An actuator raises a snow blade by a pin behind its middle. Two ears hold the pin; your part joins the ears to the blade.

Measure up the blade's flat middle strip from its lower fold. The strip is 101 high and 3 thick, with two 9 mm holes on the centre line at 40 and 65. The ears are 5 thick, 24 apart inside, and are welded to your back face from 20 to 80. The actuator's eye fills the gap between them, so no spanner fits in there.

The pin sits at 43 up the strip and 36 behind the blade's back. It is pulled with up to 3,000 N, upward along the strip and as much as 34 degrees away from it.

The joint must come apart for a new blade. Snow and salt. 400 a year.

Since no spanner fits between the ears, the threads go into this part and the bolts enter from the front of the blade. That sets the thickness: 8 mm gives an M8 thread one diameter of length.

The plate is 50 wide, so each 5 mm ear has 8 beside it for the weld. It is 76 high, from 12.5 to 88.5 on the strip, and stays clear of both folds.

The pull tries to peel the lower end off, about the upper edge. With the 36 mm offset the moment reaches 167 N m. The lower bolt, 48.5 from that edge, then takes about 2.8 kN, little for M8.

Mild steel S235 welds easily and is strong enough at this thickness. The outline is laser cut with 5 mm corners, then the two holes are drilled and tapped. Powder coat goes on after welding, with both threads plugged, as the coat would keep the bolts out.

CAD program (build123d, mm):

```python
"""Bracket base. Behind the blade's middle flat; y is counted up that flat"""

from build123d import *

CLEVIS_GAP = 24
BLADE_FLAT = 101
BLADE_MIDDLE_BOLTS = (40, 65)
EAR_T = 5
BRACKET_T = 8


def holes(d, *places):
    with Locations(*places):
        Circle(d / 2, mode=Mode.SUBTRACT)


with BuildPart() as base:
    with BuildSketch():
        with Locations((0, BLADE_FLAT / 2)):
            RectangleRounded(CLEVIS_GAP + 2 * EAR_T + 16, 76, 5)
        holes(8, *[(0, along) for along in BLADE_MIDDLE_BOLTS])
    extrude(amount=BRACKET_T)

result = base.part
```
